The fastest plastic gear in our servo turns at 2,400 rpm on a fixed 1.5 mm pin and is greased once, for life. Measure z from its inner face.

On one side, 9.45 mm away, a brass pinion drives it: 10 teeth, module 0.3, shift +0.4, tip 3.82 mm, from z = -0.3 to 1.2. The ratio is 5.3. On the same side, 9.6 mm away, it drives a glass-filled nylon wheel with 46 teeth, module 0.34, shift -0.26 and tip 16.2 mm, from z = 1.3 to 2.4; that ratio is 4.6.

A fixed pad 3.8 mm across supports it at z = -0.05, and the next gear on the pin starts at z = 2.8. There is room for 16.6 mm across. It passes on 17 mN m at worst. The fine first mesh tolerates little error in centre distance. 50,000 a year.

Speed matters more than load here, so I take acetal: it slides well on steel and brass and moulds accurately.

The wheel has 53 teeth and is only 0.8 mm thick, which leaves 0.5 mm below the nylon wheel that overlaps it. The brass pinion overlaps it on both faces, so end play costs no tooth width. Above it stands a 10-tooth pinion, 1.95 mm long, which covers the nylon wheel's whole face.

That pinion pushes with 0.017 / 0.0017 = 10 N on 1.1 mm of width. Its teeth are the part to watch in a jam, so they have a shift of +0.5 and rounded roots.

The bore is 1.55 mm and may grow by 0.062 at most, because its clearance opens the first mesh. Three gate wells in the flat face lie outside the support pad.

The model, in CadQuery:

```python
"""First gear."""

import math
import cadquery as cq

STAGE_1 = (0.3, 10, 53, 0.4, -0.4, 3.82, 16.2, 15.3, 0.3)
STAGE_2 = (0.34, 10, 46, 0.5, -0.26, 4.34, 16.2, 15.1, 0.15)
PRESSURE_ANGLE, THINNING = 20, 0.03  # a pinion's teeth are so many modules thin; its wheel gives the rest of the backlash
END_PLAY = 0.1
FACE_GAP = 0.4  # between wheels that overlap; 0.2 is left when both use up their end play
GEAR_1_AT, GEAR_1_FACE = -0.55, 0.8
GEAR_2_AT, GEAR_2_FACE = GEAR_1_AT + GEAR_1_FACE + FACE_GAP + END_PLAY, 1.1
GEAR_3_AT = GEAR_2_AT + GEAR_2_FACE + FACE_GAP
GEAR_1_L = GEAR_3_AT - END_PLAY / 2 - GEAR_1_AT
CENTRE_PIN = (1.5, 16, -4.8)
BORE_LEAD = 0.3
BORE_PLAY = 0.05
GATE_R = 3.2
GATES, GATE_WELL_D, GATE_WELL_DEPTH = 3, 1.4, 0.35


def polar(radius, degrees):
    return radius * math.cos(math.radians(degrees)), radius * math.sin(math.radians(degrees))


def involute_teeth(module, teeth, shift, thinning, tip, foot, first, z):
    """A spur gear's outline, with a tooth at the angle first: involute from the diameter foot to the tip, and fully rounded roots."""
    alpha = math.radians(PRESSURE_ANGLE)
    base = module * teeth / 2 * math.cos(alpha)
    on_base = (math.pi / 2 + 2 * shift * math.tan(alpha) - thinning) / teeth + math.tan(alpha) - alpha
    start, end = (math.sqrt(max(d / 2 / base, 1) ** 2 - 1) for d in (foot, tip))
    rolls = [start + (end - start) * share for share in (0, 0.4, 0.6, 0.8, 1)]
    flank = [(base * math.hypot(1, roll), math.degrees(on_base - roll + math.atan(roll))) for roll in rolls]
    pitch, slope = 360 / teeth, math.atan(start)
    gap = math.radians(pitch / 2 - flank[0][1])
    root = flank[0][0] * (math.cos(slope) - math.sin(gap)) / math.cos(slope + gap)
    outline = cq.Workplane("XY", origin=(0, 0, z)).moveTo(*polar(flank[0][0], first - flank[0][1]))
    for k in range(teeth):
        at = first + k * pitch
        rise = [polar(r, at - a) for r, a in flank]
        fall = [polar(r, at + a) for r, a in reversed(flank)]
        outline = (
            outline.spline(rise[1:], includeCurrent=True)
            .lineTo(*fall[0])
            .spline(fall[1:], includeCurrent=True)
            .threePointArc(polar(root, at + pitch / 2), polar(flank[0][0], at + pitch - flank[0][1]))
        )
    return outline.close()


def pinion_teeth(stage, z):
    module, teeth, _, shift, _, tip, _, _, _ = stage
    return involute_teeth(module, teeth, shift, THINNING, tip, 0, 90, z)


def wheel_teeth(stage, z):
    module, _, teeth, _, shift, _, tip, foot, backlash = stage
    return involute_teeth(module, teeth, shift, backlash - THINNING, tip, foot, 180 / teeth - 90, z)


def gear_bore(pin, z0, z1):
    """The running bore, with a lead-in at z0, where the pin enters."""
    r = (pin[0] + BORE_PLAY) / 2
    return (
        cq.Workplane("XZ")
        .polyline([(0, z0), (r + BORE_LEAD / 2, z0), (r, z0 + BORE_LEAD), (r, z1), (0, z1)])
        .close()
        .revolve(360, (0, 0, 0), (0, 1, 0))
    )


def gate_wells(radius, z):
    return (
        cq.Workplane("XY", origin=(0, 0, z))
        .polarArray(radius, 0, 360, GATES)
        .circle(GATE_WELL_D / 2)
        .extrude(GATE_WELL_DEPTH, taper=30)
    )


result = (
    wheel_teeth(STAGE_1, 0)
    .extrude(GEAR_1_FACE)
    .union(pinion_teeth(STAGE_2, GEAR_1_FACE).extrude(GEAR_1_L - GEAR_1_FACE))
    .cut(gear_bore(CENTRE_PIN, 0, GEAR_1_L))
    .cut(gate_wells(GATE_R, 0))
)
```
